We need the pieces that hang a hot sheet-metal liner from the painted steel beams of an oven hood. Four are used per oven, 1600 a year.

Heights are from the top of the liner's roof. The beams' undersides are at 51.8 mm. The hanging points lie 433 mm either way from the liner's middle along the oven and 80 mm either way across it.

The liner is 0.8 thick and runs at 300 °C. Each end moves 2.1 mm as it heats, and must slide freely. At each point it has a slot 8.4 wide and hangs on an M5 shoulder screw from below: shoulder 7 mm across and 3 long, thread 7 long, with a 1 mm washer under the liner. The shoulder seats on your part.

An insulating board 25 thick lies on the liner and moves with it; its holes are 18 mm.

Liner, heaters and boards weigh about 160 N. The hood opens to 45°.

The length follows from the sliding joint. The 3 mm shoulder holds a 1 mm washer and 0.8 mm of liner, which leaves 1.2 mm of play. The hanger's face must therefore stand 1.2 above the roof, and 51.8 - 1.2 gives 50.6 mm.

It is a 12 mm round bar, sawn, then faced and tapped on a lathe. Its face is wider than the 8.4 mm slot, so the liner can't ride up past it. In the board's 18 mm hole it has 3 mm all round, more than the 2.1 mm of movement.

The load is worst with the hood open. Each hanger then takes 40 x sin 45° = 28 N sideways, 52 mm from its weld: 28 x 52 / 170 mm³ = 9 MPa, which is very little.

Stainless 304 conducts about a third as much heat as mild steel, which spares the beam's paint. It is welded to the beam and stays bare.

The M5 thread is 12 deep for a screw of 7, so the shoulder always seats first.

CAD program (CadQuery, mm):

```python
"""Liner hanger. z = 0 is its tapped face, 1.2 above the top of the liner's roof; z points up to the beam."""

import math
import cadquery as cq

SKIN = 1.2  # painted panels
THIN = 0.8  # liners and casing
EDGE = 0.5  # chamfer on turned pieces
HOOD_H = 205
BEAM_H = 30
UPPER_H = 122
POST_D = 12
POST_THREAD = 12
POST_HOLE = 15
LINER_SHOULDER, LINER_WASHER_T = 3, 1  # shoulder screws leave the liners free to slide
LINER_PLAY = LINER_SHOULDER - LINER_WASHER_T - THIN
HANGER_L = HOOD_H - SKIN - BEAM_H - UPPER_H - LINER_PLAY


def turned(points):
    """The half section (r, z), revolved about z."""
    return cq.Workplane("XZ").polyline(points).close().revolve(360, (0, 0), (0, 1))


def pillar(foot, head):
    """Round bar from z = foot, where it is welded, to z = head, where it is tapped M5."""
    r, way = POST_D / 2, math.copysign(1, foot - head)
    hole = [(0, POST_HOLE + 1.3), (2.1, POST_HOLE), (2.1, POST_THREAD), (2.5, POST_THREAD), (2.5, 0), (r - EDGE, 0), (r, EDGE)]
    return turned([(x, head + way * depth) for x, depth in hole] + [(r, foot), (0, foot)])


hanger = pillar(HANGER_L, 0)

result = hanger
```
